A glazed door slides across the front of a sideboard. Design its upright frame member, used at both edges of the door.

Measured from the door's outer edge, front face and mid-height:

- The door is 530 mm wide. Two cross rails, 57.5 mm high and 20 thick, are 426 mm long between the uprights, at head and foot.
- The pane is 437 mm square and 4 mm thick, centred in the door. It is put in from behind and held by beads 7 mm wide and 9 deep.
- Cabinet rails 532 mm apart have grooves 9.6 mm wide, centred 4 mm behind the door's face: 4 mm deep below, 11 above. The door lifts out.
- A bought pull has a plate 114 × 40 mm, a body 80 × 28 mm and 12.5 deep, and two 3 mm screws 102 mm apart.
- Other doors pass behind, with pulls 26 mm behind the datum face.
- The door weighs about 3.5 kg and is pushed with up to 20 N. 800 pieces a year.

Pull, pane and corner joints compete for one narrow strip. It is acacia, 52 mm wide to suit the cross rails, 20 thick and 541 high. That height puts 4 mm in the lower groove and 5 in the upper, with 6 mm left for lifting. Tongues 8 mm thick and 11 long at each end run in the grooves.

The glass rebate is 7 mm wide behind a 7 mm front lip. The pane enters by 5.5 mm and keeps 1.5 mm of room. Its 13 mm depth holds 4 mm of glass and the 9 mm bead.

The pull's pocket is 13 mm deep and centred 24 mm from the outer edge. This leaves 6.5 mm of wood between pocket and rebate.

For the cross rails, mortises 7 mm wide and 28.5 deep are routed from the inner edge, with the cutter's round ends. Both ends are alike, so one piece serves either edge of the door.

CAD program (OpenSCAD, mm):

```openscad
// Door stile. x = 0 is the middle of its width, so the door's outer edge is at x = -26; y runs back from the front face, z up from mid-height.

$fn = 96;
eps = 0.01;

// The two limits of a size that is centred on a place.
function about(size, middle = 0) = [middle - size / 2, middle + size / 2];

ROOM = 0.5;
DOOR_OPENING = 532;
TENON_W = 28;
MORTISE_STRAIGHT = 26.5;
DOOR_T = 20;
DOOR_TONGUE_T = 8;
DOOR_TONGUE = 11;
LOWER_TRACK = 4;
UPPER_TRACK = 11;
DOOR_LIFT = 6;  // lifted, a door's foot swings clear of its track
DOOR_H = LOWER_TRACK + DOOR_OPENING + UPPER_TRACK - DOOR_LIFT;
GLAZED_W = 530;
STILE = 52;
WINDOW = GLAZED_W - 2 * STILE;
GLASS_LIP = 7;
REBATE = 7;
DOOR_MORTISE_W = 7;
DOOR_TENON = 28;
DOOR_MORTISE_Y = GLASS_LIP + DOOR_MORTISE_W / 2;
DOOR_MORTISE_Z = about(WINDOW + 2 * REBATE + TENON_W);
PULL_WINDOW = [76, 24];
PULL_T = 2;
PULL_EDGE = 24;
PULL_SCREWS = about(102);
POCKET = [for (size = PULL_WINDOW) size + 2 * (PULL_T + ROOM)];
POCKET_DEPTH = 13;
POCKET_R = 3.5;
PILOT = 2.1;
PILOT_DEPTH = 15;

// A board, or the waste of a rebate, between two limits on each axis.
module block(x, y, z) {
    translate([x[0], y[0], z[0]])
        cube([x[1] - x[0], y[1] - y[0], z[1] - z[0]]);
}

module pocket() {
    translate([PULL_EDGE - STILE / 2, -eps, 0])
        rotate([-90, 0, 0])
            linear_extrude(POCKET_DEPTH + eps)
                offset(r = POCKET_R)
                    offset(delta = -POCKET_R)
                        square([POCKET[1], POCKET[0]], center = true);
}

module pilots() {
    for (z = PULL_SCREWS)
        translate([PULL_EDGE - STILE / 2, -eps, z])
            rotate([-90, 0, 0])
                cylinder(d = PILOT, h = PILOT_DEPTH + eps);
}

module mortises() {
    for (z = DOOR_MORTISE_Z)
        translate([STILE / 2 - DOOR_TENON - ROOM, DOOR_MORTISE_Y, z])
            rotate([0, 90, 0])
                linear_extrude(DOOR_TENON + ROOM + eps)
                    hull()
                        for (end = about(MORTISE_STRAIGHT))
                            translate([end, 0])
                                circle(d = DOOR_MORTISE_W);
}

module stile() {
    difference() {
        block(about(STILE), [0, DOOR_T], about(DOOR_H));

        pocket();
        pilots();

        for (z = about(DOOR_H))
            block(about(GLAZED_W), [DOOR_TONGUE_T, DOOR_T + eps], about(2 * DOOR_TONGUE, z));

        block(
            [STILE / 2 - REBATE, STILE / 2 + eps],
            [GLASS_LIP, DOOR_T + eps],
            about(WINDOW + 2 * REBATE)
        );

        mortises();
    }
}

stile();
```
